- 400 a year, two for each platform: the long side walls of a benchtop case that one person lifts by hand.
- Positions are (along, up) in mm from the middle of the side at bench level.
- Corner posts: rounded noses begin at ±243, before a coat of paint like the panel's; M3 threads at (±238, 18) and (±238, 58).
- A side post stands at mid-length, with M3 threads at (0, 18) and (0, 58).
- All seating faces lie 2.28 behind the case's outer face.
- Finger room: the base plate, whose underside is 3 up, is cut away for 70 mm at mid-length. The side post roofs this recess at 13 up. Fingers must get in from outside.
- A floating table overhangs the wall at 78 up and sinks 0.5; from 70 up its inner plate hangs 4 behind the outer face and sways 1. Neither may touch.
- Outside surfaces are wiped with alcohol.

The wall has to close the case and still let fingers in under it. A notch 70 mm wide and 10 mm high in the lower edge matches the recess behind, and its top is level with the recess's roof at 13 mm. Lifting therefore loads mainly the side post. The notch's outer edge still presses on the fingers, and straight from the laser it is sharp, so it is rounded to 0.5 mm before the panel is coated.

Laser cutting suits a flat outline with a notch. The material is aluminium 5052-H32, 2.28 mm thick, which brings the outside flush with the posts' noses. Six M3 holes are drilled and countersunk in a jig; 0.62 mm of straight hole remains below each countersink.

The middle pair of screws halves the free length from 476 to 238 mm. The lower one sits 5 mm above the notch, so 1.1 mm of metal remains at the outer face between its countersink and the notch's rounded edge.

The panel is 485.4 mm long, with 0.3 mm of play at each end while bare, and reaches 73 mm up, clear of the table. It is powder coated. Coats of about 0.08 mm on its ends and on the noses take 0.16 mm at each end, which leaves 0.14 mm of play there; with only 0.1 mm while bare, the coated panel would be 0.06 mm too long at each end.

The part in OpenSCAD (millimetres):

```openscad
// Side panel.

$fn = 96;

DEPTH = 500;
EDGE_R = 7;
SHEET = 2.28;
FOOT_H = 3;
PANEL_H = 70;
NOTCH_L = 70;
NOTCH_H = 10;
NOTCH_R = 1;
NOTCH_EDGE_R = 0.5;  // the outer edge, on which the fingers press
SCREW_INSET = 12;
SCREW_Z = [18, 58];
SCREW = 3;
CLEAR = 3.4;
COUNTERSINK = 2.24;
SIDE_HOLES = [for (s = [-1, 0, 1], z = SCREW_Z) [s * (DEPTH / 2 - SCREW_INSET), z]];
length = DEPTH - 2 * EDGE_R - 0.6;  // coats take 0.16 of the 0.3 at each end
eps = 0.01;

module rounded_rectangle(l, h, r) {
    offset(r = r)
        square([l - 2 * r, h - 2 * r], center = true);
}

module countersunk_hole() {
    sink_r = COUNTERSINK * SCREW / 2;
    translate([0, 0, -SHEET - eps])
        cylinder(h = SHEET + 2 * eps, d = CLEAR);
    // 90 degree countersink
    translate([0, 0, -sink_r])
        cylinder(h = sink_r + eps, r1 = 0, r2 = sink_r + eps);
}

// What the rounding takes off, in section: x from the centre of the notch's corner, y from the outer face
module edge_waste() {
    translate([NOTCH_R, 0])
        polygon(concat(
            [for (a = [0 : 15 : 90]) NOTCH_EDGE_R * [1 - cos(a), sin(a) - 1]],
            [[-NOTCH_EDGE_R, NOTCH_EDGE_R]]));
}

module notch_rounding() {
    x = NOTCH_L / 2 - NOTCH_R;
    y = FOOT_H + NOTCH_H - NOTCH_R;
    // top
    translate([0, y, 0])
        rotate([90, 0, 90])
            linear_extrude(height = 2 * x, center = true)
                edge_waste();
    // corners and sides
    for (s = [0, 1])
        mirror([s, 0, 0])
            translate([x, y, 0]) {
                rotate_extrude(angle = 90)
                    edge_waste();
                rotate([90, 0, 0])
                    linear_extrude(height = NOTCH_H)
                        edge_waste();
            }
}

difference() {
    translate([0, FOOT_H, -SHEET])
        linear_extrude(height = SHEET)
            difference() {
                translate([-length / 2, 0])
                    square([length, PANEL_H]);
                rounded_rectangle(NOTCH_L, 2 * NOTCH_H, NOTCH_R);
            }
    for (p = SIDE_HOLES)
        translate(p)
            countersunk_hole();
    notch_rounding();
}
```
